Background: a small spool valve decides whether a hydraulic knee resists or swings. This is the sleeve that the spool slides in. All positions are from a ledge in the aluminium body, where an 8.5 mm bore steps down to 6 mm.

- Downstream, the 6 mm bore opens into a slot 2.4 mm past the ledge.
- The spool is hardened steel, 3.98 mm thick. Shut, its four 1.5 mm cross holes are centred 0.85 mm past the ledge. They must be covered then, and open once it has moved 2 mm downstream.
- The spool's 6 mm collar faces the ledge from 4.7 mm upstream. It must stop after those 2 mm.
- A return spring, 5.3 mm inside and 6 mm outside, presses on the collar. It needs at least 4 mm of length when shut.
- Up to 230 bar upstream, clean oil.
- 600 a year.

The sleeve has to guide, seal, stop the spool and seat its spring. Phosphor bronze runs well against hardened steel. The bore is reamed to 4.0 mm, in the same chucking as the outside. Leakage grows with the cube of the gap, so the play stays at 0.02 mm.

A 5.95 mm spigot slips 2.4 mm into the body's bore and is bonded there. A press fit would close the reamed bore. The spigot's end face is the metering edge: it covers the holes by 0.8 mm when shut and uncovers 1.2 of their 1.5 mm when open. Its inner edge is therefore left sharp.

An 8 mm flange, 0.6 mm thick, lies on the upstream side of the ledge, so pressure holds the sleeve in place. The spring stands on this flange with 4.1 mm of room. A 5 mm tail runs through the spring and ends 2.7 mm from the ledge, where it stops the collar after 2 mm.

CAD program (OpenSCAD, mm):

```openscad
// Valve seat. Its axis is z, with downstream up; the body's ledge is at z = -4.5.

$fn = 96;

RUN = 0.05;
BODY_Y = 13;
SPOOL_CUP = [7, 2.4];
FLANGED_L = 5.6;
SPOOL_D = 4;
SPOOL_TRAVEL = 2;
SPOOL_FLANGE_T = 0.6;
SEAT_D = 6;
SEAT_FACE = -2.1;
SEAT_STEP = -4.5;
SEAT_FLANGE_D = 8;
SEAT_FLANGE_T = 0.6;
SEAT_TAIL_D = 5;
SPOOL_PLUG_Y = FLANGED_L - SPOOL_CUP[1] - BODY_Y;  // the upstream face of the spool's collar when shut
SEAT_END = SPOOL_PLUG_Y + SPOOL_FLANGE_T + SPOOL_TRAVEL;

SEAT_OUTSIDE = [
    [SEAT_TAIL_D / 2, SEAT_END],
    [SEAT_TAIL_D / 2, SEAT_STEP - SEAT_FLANGE_T],
    [SEAT_FLANGE_D / 2, SEAT_STEP - SEAT_FLANGE_T],
    [SEAT_FLANGE_D / 2, SEAT_STEP],
    [(SEAT_D - RUN) / 2, SEAT_STEP],
    [(SEAT_D - RUN) / 2, SEAT_FACE - 0.3],
    [(SEAT_D - RUN) / 2 - 0.3, SEAT_FACE]
];
SEAT_INSIDE = [
    [SPOOL_D / 2, SEAT_FACE],
    [SPOOL_D / 2, SEAT_END]
];

module seat() {
    rotate_extrude()
        polygon(concat(SEAT_OUTSIDE, SEAT_INSIDE));
}

seat();
```
